The forehead and temples of a toy robot's head are one coloured piece round a white face. I need that piece, 100,000 a year.

Datum: neck axis and floor; x sideways, y forward, z up, in mm.
- Head line (half width, front depth, superellipse exponent): z = 130: 52.6, 43.2, 3; z = 151: 49.4, 41, 2.9; z = 167: 41.3, 34, 2.5.
- The head's back meets it at y = 0. Its two 2.3 tapping screws arrive from behind at x = ±16, z = 160.6, from y = 17.
- The face shows below z = 129, and between x = ±18 up to z = 158. It has a tab with a screw hole at x = 0, z = 161.5, front at y = 24.6.
- Eye housings: 44 diameter at x = ±25.7, z = 135.
- Ears: 37 diameter at y = 0, z = 129.3.
- The top cap's neck is an oval of 63.2 x 56.9 at z = 169.4. Its rim, 72 x 64.8, lies on the piece there, and its lip, 66 x 59.4, catches under it from z = 167.2 down.

The head must survive a 900 drop.

The piece has to pull off its mould forwards, past two eye openings, so it is an open ABS shell that ends at the y = 0 seam.

It stands 0.9 mm proud of the head's line and reaches 1.6 mm inside it, about 2.5 mm in all. The step makes the brow read as a separate band and hides small misfits against the face, to which it keeps 0.1 mm. Under the cap's rim the piece is flush and only 1.6 mm thick, to fit above the cap's lip.

Three 5 mm bosses hold it. The middle one meets the face's tab, so face and brow become one unit before the head is closed. The two at x = ±16 start at y = 17 and take the screws from the back, which pull the seam shut. All three run forward into the shell, in the mould's own direction.

The eye, ear and cap openings are cut to those parts with small clearances. Flat facets at the front corners and a bevel above the eyes are styling.

CAD program (CadQuery, mm):

```python
"""Brow. The origin is the brief's, but y points backward here: the front is toward -y."""

import math
import cadquery as cq

WALL = 1.8
DRAFT = 1
GAP = 0.15
LEAN = 0.045  # draft of the sculpted shells at their seam
PILOT_D = 1.95
BOSS_D = 5
SEAT = 1.6
HEAD_ROWS = [(93, 14, 14, 14, 2), (94.2, 24, 21.5, 21, 2.2), (96.8, 33.5, 28.5, 27.5, 2.4), (101.5, 42, 35, 33, 2.6),
             (109, 48.6, 40, 37.5, 2.8), (119, 52, 42.7, 40, 3), (130, 52.6, 43.2, 41, 3), (141, 51.6, 42.6, 40.5, 3),
             (151, 49.4, 41, 39, 2.9), (160, 45.8, 38.4, 36.8, 2.7), (167, 41.3, 34, 34, 2.5), (173, 35, 28.5, 29, 2.3)]
BROW_PROUD, BROW_FACET = 0.9, (29, 43)  # the facets lie between these angles from the seam
BROW_Z, TEMPLE_Z, BRIDGE_X, FACE_PLAY = 157.5, 129, 20, 0.1
BROW_BEVEL = [(150, 55.5, 39, 2.7), (162, 48, 39.5, 2.7)]  # rows of the bevel along the brow's lower edge
HEAD_MEET_Y = -17  # where the bosses meet the screw tubes of the head's back
BROW_SCREWS = [(-16, 160.6), (16, 160.6)]
BROW_TAB_Z = 161.5
CROWN_Z = 169.4
CROWN_R = 36
CROWN_NECK_R = 31.6
CROWN_OVAL = 0.9
EAR_X = 43
EAR_Z = 129.3
EAR_R = 18.5
EYE_X = 25.7
EYE_Y = -23
EYE_Z = 135
BEZEL_R = 22
LEFT = 1
RIGHT = -1


def sin(angle):
    return math.sin(math.radians(angle))


def cos(angle):
    return math.cos(math.radians(angle))


def tan(angle):
    return math.tan(math.radians(angle))


def rod(d, start, way, length, draft=DRAFT):
    """A round bar of diameter d at its start, which widens along its way by the draft."""
    return cq.Solid.makeCone(d / 2, d / 2 + length * tan(draft), length, cq.Vector(*start), cq.Vector(*way))


def pilot(mouth, depth):
    """The hole of a tapping screw, with its lead-in; it runs toward the front."""
    r = PILOT_D / 2
    return (
        cq.Workplane("XY", origin=mouth)
        .polyline([(0, 0), (r + 0.3, 0), (r, -0.4), (r - depth * tan(0.7), -depth), (0, -depth)])
        .close()
        .revolve(360, (0, 0, 0), (0, 1, 0))
    )


def fullness(angle, power):
    """A point of the unit superellipse."""
    reach = (abs(cos(angle)) ** power + abs(sin(angle)) ** power) ** (-1 / power)
    return reach * cos(angle), reach * abs(sin(angle))


def head_ring(z, width, depth, power, facets=False):
    """A level section of the head's front half; it runs 1 past the seam."""
    def point(angle):
        across, out = fullness(angle, power)
        return cq.Vector((width - LEAN * depth * out) * across, 1 - (depth + 1) * out, z)

    def curve(start, end, steps):
        angles = [start + (end - start) * k / steps for k in range(steps + 1)]
        ways = [(point(start + 0.01) - point(start)).normalized(), (point(end) - point(end - 0.01)).normalized()]
        run = sum((point(b) - point(a)).Length for a, b in zip(angles, angles[1:])) / steps
        return cq.Edge.makeSpline(
            [point(a) for a in angles],
            tangents=[w * run for w in ways],
            parameters=[float(k) for k in range(steps + 1)],
            scale=False,
        )

    if facets:
        a, b = BROW_FACET
        edges = [
            curve(0, a, 3),
            cq.Edge.makeLine(point(a), point(b)),
            curve(b, 180 - b, 8),
            cq.Edge.makeLine(point(180 - b), point(180 - a)),
            curve(180 - a, 180, 3),
        ]
    else:
        edges = [curve(0, 180, 14)]
    return cq.Wire.assembleEdges([*edges, cq.Edge.makeLine(point(180), point(0))])


def crown_plan(*points):
    """A section turned about the crown's oval."""
    turned = cq.Workplane("XZ").polyline(points).close().revolve(360, (0, 0, 0), (0, 1, 0))
    oval = cq.Matrix([[1, 0, 0, 0], [0, CROWN_OVAL, 0, 0], [0, 0, 1, 0]])
    return cq.Workplane(obj=turned.val().transformGeometry(oval))


def head_body(inset, facets=False):
    """The front half of the head, inset from its skin."""
    rows = [(z, width, front, power) for z, width, front, back, power in HEAD_ROWS]
    rings = []
    for k, (z, width, depth, power) in enumerate(rows):
        low, high = rows[max(k - 1, 0)], rows[min(k + 1, len(rows) - 1)]
        slope = math.atan2((high[1] - low[1] + high[2] - low[2]) / 2, high[0] - low[0])
        shrink = inset * math.cos(slope)
        rings.append(head_ring(z + inset * math.sin(slope), width - shrink, depth - shrink, power, facets))
    top = CROWN_Z - (0 if facets else inset)
    above = (
        crown_plan((0, 0), (CROWN_R + 1.5, 0), (CROWN_R + 24, -11), (CROWN_R + 24, 20), (0, 20))
        .rotate((0, 0, 0), (1, 0, 0), 0.6)
        .translate((0, 0, top))
    )
    return cq.Workplane(obj=cq.Solid.makeLoft(rings)).cut(above)


def face_zone(grow=0):
    """Where the white face shows: below the temples, and the bridge between the eyes."""
    low, top, x = TEMPLE_Z + grow + 1, BROW_Z + grow + 1.8, BRIDGE_X + grow

    def corners(t):
        return [(-70 + t, 80 + t), (70 - t, 80 + t), (70 - t, low - t), (x - t, low - t),
                (x - t, top - t), (-x + t, top - t), (-x + t, low - t), (-70 + t, low - t)]

    return (
        cq.Workplane("XZ", origin=(0, 2, 0))
        .polyline(corners(0)).close()
        .workplane(offset=60)
        .polyline(corners(60 * tan(2.5))).close()
        .loft(ruled=True)
    )


lug_y = EYE_Y - SEAT

bevel = (
    cq.Workplane("XY")
    .box(120, 30, BROW_BEVEL[1][0] - BROW_BEVEL[0][0] - 0.2, centered=(True, False, False))
    .translate((0, -50, BROW_BEVEL[0][0] + 0.1))
    .cut(cq.Workplane(obj=cq.Solid.makeLoft([head_ring(*row) for row in BROW_BEVEL], True)))
)
past_seam = cq.Workplane("XY").box(200, 100, 240).translate((0, 50, 100))

brow = (
    head_body(-BROW_PROUD, True)
    .cut(bevel)
    .cut(head_body(WALL - 0.2))
    .cut(past_seam)
    .cut(face_zone(FACE_PLAY))
)

# Holes for the ears, the crown and the eyes
for hand in (LEFT, RIGHT):
    ear = cq.Solid.makeCylinder(EAR_R + GAP, 25, cq.Vector(hand * (EAR_X - 4), 0, EAR_Z), cq.Vector(hand, 0, 0))
    brow = brow.cut(cq.Workplane(obj=ear))
brow = brow.cut(
    crown_plan((0, CROWN_Z - 4), (CROWN_NECK_R + GAP, CROWN_Z - 4), (CROWN_NECK_R + GAP, 185), (0, 185))
)
for hand in (LEFT, RIGHT):
    eye = rod(2 * BEZEL_R + 0.05, (hand * EYE_X, -52, EYE_Z), (0, 1, 0), 33, 0.6)
    brow = brow.cut(cq.Workplane(obj=eye))

# Screw bosses, kept within the skin, and their pilot holes
inside = head_body(WALL / 2)
bosses = [rod(BOSS_D, (0, lug_y, BROW_TAB_Z), (0, -1, 0), 20)]
bosses += [rod(BOSS_D, (x, HEAD_MEET_Y, z), (0, -1, 0), 30) for x, z in BROW_SCREWS]
for boss in bosses:
    brow = brow.union(cq.Workplane(obj=boss).intersect(inside))

brow = brow.cut(pilot((0, lug_y, BROW_TAB_Z), 7.5))
for x, z in BROW_SCREWS:
    brow = brow.cut(pilot((x, HEAD_MEET_Y, z), 17))

result = brow
```
